- Holds a quarter-turn latch at both ends of its travel, so that vibration cannot turn it.
- Datum: the latch stud's axis and the panel's inner face.
- The pawl on the stud is 2 thick, 5 to 7 mm from the panel, and 0.5 further when the knob is pressed. Seen from behind the panel, its square heel shows a flat 5.1 to the right of the axis at either end of travel; between them a rounded corner passes at 6.8.
- A spacer 8 across surrounds the stud between panel and pawl.
- Two 2.9 mm screws with 5.5 heads, 7 and 27 above the axis, can clamp it to the panel.
- The pan's floor is 5.1 below the axis.
- The knob's rim is 4.25 from the axis; a finger should need well under 30 N there.
- 6,000 a year.

The heel lifts whatever bears on its flat by 1.7 mm, so the part has to be a long, soft spring. I use 0.5 mm stainless spring strip, stamped and formed in one piece.

The foot lies under both screws and stops 4.4 above the axis, just clear of the spacer. At its upper end the strip turns through a right angle into a leg that hangs down past the stud. The bend radius is 2 mm, four thicknesses, so that hard strip does not crack.

The leg is 9 wide and covers the pawl even with the knob pressed. It stands 4.7 from the axis when free, so it always presses with 0.4 mm of preload. Full lift is then 2.1. Over 26 mm of free length that gives 3 × 190,000 × 0.5 × 2.1 / (2 × 26²) = 440 MPa, well within hard 301. A rigid root would give 6 N, the springy bend about 4.

The part in CadQuery (millimetres):

```python
"""Detent leaf. Its foot lies under the two screws that clamp it to the panel, and its leg presses on the pawl's heel."""

import math

import cadquery as cq

T = 1.2
RING_SCREWS_Z = (14.5, 34.5)
LATCH_Z = 7.5
PAWL_HUB = LATCH_Z - 2 * T
LEAF_T, LEAF_R, LEAF_W, LEAF_PRESS, LEAF_FOOT_W = 0.5, 2, 9, 0.4, 6.2
LEAF_TIP, LEAF_FOOT, LEAF_ROOT, LEAF_TOP = -4.6, 4.4, 26, 33  # heights over the stud
LEAF_BEND = PAWL_HUB - LEAF_PRESS - LEAF_R
LAMP_HOLE = 3.3

foot = (
    cq.Workplane("XY")
    .moveTo(LEAF_BEND - LEAF_FOOT_W / 2, (LEAF_FOOT + LEAF_TOP) / 2)
    .rect(LEAF_FOOT_W, LEAF_TOP - LEAF_FOOT)
    .pushPoints([(0, z - LATCH_Z) for z in RING_SCREWS_Z])
    .circle(LAMP_HOLE / 2)
    .extrude(LEAF_T)
)

# A right-angle bend from the foot up to the leg
outer = LEAF_R + LEAF_T
c = math.sqrt(0.5)
bend = (
    cq.Workplane("XZ", origin=(LEAF_BEND, LEAF_TOP, 0))
    .moveTo(0, 0)
    .threePointArc((outer * c, outer - outer * c), (outer, outer))
    .lineTo(LEAF_R, outer)
    .threePointArc((LEAF_R * c, outer - LEAF_R * c), (0, LEAF_T))
    .close()
    .extrude(LEAF_TOP - LEAF_ROOT)
)

leg = cq.Workplane("XY", origin=(LEAF_BEND + LEAF_R, LEAF_TIP, outer)).box(
    LEAF_T, LEAF_TOP - LEAF_TIP, LEAF_W, centered=False
)

leaf = foot.union(bend).union(leg)  # 4 N at its full lift of 2.1

result = leaf
```
